- One of the pair of arms that raise the front of a mower's cutting deck; 1,000 a year.
- Origin at the pivot, angles from the line to the deck pin. That line swings from level to 30° below.
- Pivot: a hub of 34.925 diameter is welded in.
- Deck pin: 180 mm out at 0°, a shoulder screw with M8 thread.
- Tie bar to the rear arm: 50 mm out at 105°, the same screw.
- Actuator pin: 12 mm diameter, 96.6 mm out at 105°. A second lever, 20.5 mm away, holds the pin's other end.
- Loads: 2,000 N from the actuator. If the deck jams at this corner, the other side's actuator adds as much through the pivot: 386 N·m in all, or 2,150 N at the deck pin. On a 40° bank, up to 240 N sideways at the deck pin.
- Wet grass and grit.

Everything acts in one plane except the sideways pull on a bank, so a flat plate is enough. It is laser-cut from 9.53 mm S235, which gives the M8 screws about five turns of thread below their undercut, without a nut.

Two tapered limbs leave a 26 mm radius round the pivot. They end in 15 mm at the deck pin and 14 mm at the actuator. Beside the hub the arm is 49 mm wide. With the deck jammed, 2,150 N × 154 mm gives 87 MPa there; 240 N sideways gives 50 MPa. Together they stay well below the 235 MPa yield.

The hub hole is 35.2 mm, loose enough to slip over the hub before welding. The 12.2 mm actuator hole is reamed after welding, in line with the second lever, so that the pin goes through both. The plate is flat, so the same piece serves left and right.

The part in OpenSCAD (millimetres):

```openscad
// Front crank.

$fn = 96;

SLAB = 9.53;
ARM = 180;
TIE_R = 50;
STROKE = 50;
CUT_LOW = 30;
CUT_HIGH = 120;
SWING = round(asin((CUT_HIGH - CUT_LOW) / ARM));
LEVER = round(10 * STROKE / 2 / sin(SWING / 2)) / 10;
EYE_HOLE = 12.2;
HUB_HOLE = 35.2;
LEVER_SET = 90 + SWING / 2;  // from a crank's arm to its lever

function on_lever(r) = r * [cos(LEVER_SET), sin(LEVER_SET)];

module holes(d, spots) {
    for (p = spots)
        translate(p) circle(d = d);
}

// Two round ends and their common tangents.
module limb(a, ra, b, rb) {
    hull() {
        translate(a) circle(ra);
        translate(b) circle(rb);
    }
}

module crank() {
    rotate([90, 0, 90])
        linear_extrude(SLAB, center = true)
            difference() {
                union() {
                    limb([0, 0], 26, [ARM, 0], 15);
                    limb([0, 0], 26, on_lever(LEVER), 14);
                }
                holes(HUB_HOLE, [[0, 0]]);
                holes(8, [[ARM, 0], on_lever(TIE_R)]);
                holes(EYE_HOLE, [on_lever(LEVER)]);
            }
}

crank();
```
